Each arm of a humanoid twists in two places. This part carries the twist drive, joins it to the arm's long side plate, and stops the joint. Datum: the drive's axis, on its housing's face; z points to the output.

- Housing: six M3 screws on a 56 mm circle, the first on x; two 3 mm dowels on the same circle at 30° and 210°.
- Bearing, flush with that face: its outer ring, 41 mm outside, needs clamping. The inner ring turns.
- Output flange: 30 mm across. Its lug, 10 mm wide, reaches a radius of 18.1 mm from z = 0.4 to 6. The next link turns at z = 7.
- The lug's middle works from 90° to 270° and must be stopped 2° beyond.
- Side plate: inner face at y = 32, 6 mm thick, with an 8.2 mm slot on the middle and M3 screws at x = ±9.5, z = 3.
- The arm's shell leaves a radius of 38 mm.
- Torque: 19 N m peak, also against the stops.
- 40 a year.

One flat plate can clamp the bearing, reach the arm and stop the joint. It is 6 mm thick, so that it stays 1 mm clear of the next link. The outline is cut by laser. The mill makes the face's holes and squares the edge that meets the side plate.

The window is a stepped circle. Where the lug travels its radius is 18.5 mm, elsewhere 15.4 mm, and the two shoulders between are the end stops. At 19 N m and a radius of about 16.8 mm, the lug pushes with 1.13 kN on 2.7 x 5.6 mm. That is 75 MPa, no trouble for 7075-T6.

The narrow part of the window would rub on the bearing's turning ring. I therefore relieve the underside by 0.4 mm out to 18.5 mm, which leaves a 2 mm rim on the outer ring to clamp it.

Toward the arm, a 28 mm wide bar ends at the side plate. An 8 mm tab locates in the slot, and two M3 threads in the edge hold it.

The model, in CadQuery:

```python
"""Twist plate. A twist drive's face plate, or the collar round its motor."""

import math
import cadquery as cq

OVERRUN = 2  # these joints meet their end stops so many degrees past each end
PLATE = 6
LUG_WIDE = 10
LUG_PLAY = 0.4  # between flange and plate; lug and plate also clear the bearing's other ring by as much
FRONT_DOWELS = 30

FLANGE = 30
WINDOW = 37
CASE_CIRCLE = 56
CASE_DOWEL = 3
PIN_TIGHT = 0.02
ARM_SIDE = 32
ARM_BAR = 14
FAR = 500

SCREW = 3
PITCH = 0.5
CLEARANCE = 3.4


def polar(radius, angle):
    return radius * math.cos(math.radians(angle)), radius * math.sin(math.radians(angle))


def tapped_hole(d, length):
    """A blind tapped hole along -y, with the tap drill's point."""
    core, full, drilled = d - PITCH, -length - 1.5 * PITCH, -length - 3.2 * PITCH
    return (
        cq.Workplane("XY")
        .polyline([(0, 0), (d / 2, 0), (d / 2, full), (core / 2, full), (core / 2, drilled), (0, drilled - 0.3 * core)])
        .close()
        .revolve(360, (0, 0, 0), (0, 1, 0))
    )


def stop_window():
    """It has room for the flange's lug while the flange turns through its range; its two shoulders are the joint's end stops."""
    lean = math.radians(OVERRUN)
    shoulder = LUG_WIDE / 2 / math.cos(lean)
    end = shoulder + FAR * math.tan(lean)
    way = (
        cq.Workplane("XY")
        .polyline([(shoulder, 0), (end, FAR), (-FAR, FAR), (-FAR, -FAR), (end, -FAR)])
        .close()
        .extrude(PLATE)
    )
    return (
        cq.Workplane("XY")
        .circle(WINDOW / 2)
        .extrude(PLATE)
        .intersect(way)
        .union(cq.Workplane("XY").circle(FLANGE / 2 + LUG_PLAY).extrude(PLATE))
    )


radius = ARM_SIDE - 0.5
tab = ARM_SIDE + PLATE - 0.5

plate = (
    cq.Workplane("XY")
    .circle(radius)
    .extrude(PLATE)
    .union(cq.Workplane("XY").box(2 * ARM_BAR, ARM_SIDE, PLATE, centered=(True, False, False)))
    .union(cq.Workplane("XY").box(8, tab, PLATE, centered=(True, False, False)))
)

# Tapped holes for the bar's screws
for x in (-9.5, 9.5):
    plate = plate.cut(tapped_hole(SCREW, 12 - PLATE).translate((x, ARM_SIDE, PLATE / 2)))

# The window of a plate that carries a drive
plate = plate.cut(cq.Workplane("XY").circle(WINDOW / 2).extrude(LUG_PLAY)).cut(stop_window())

# Through the plate that carries the drive and clamps its bearing's outer ring
plate = (
    plate.faces(">Z")
    .workplane(origin=(0, 0, PLATE))
    .polarArray(CASE_CIRCLE / 2, 0, 360, 6)
    .cskHole(CLEARANCE, 2.24 * SCREW, 90)
)

# They centre the housing on its plate and take its torque
pins = (
    cq.Workplane("XY")
    .pushPoints([polar(side * CASE_CIRCLE / 2, FRONT_DOWELS) for side in (1, -1)])
    .circle((CASE_DOWEL + PIN_TIGHT) / 2)
    .extrude(PLATE)
)
plate = plate.cut(pins)

result = plate
```
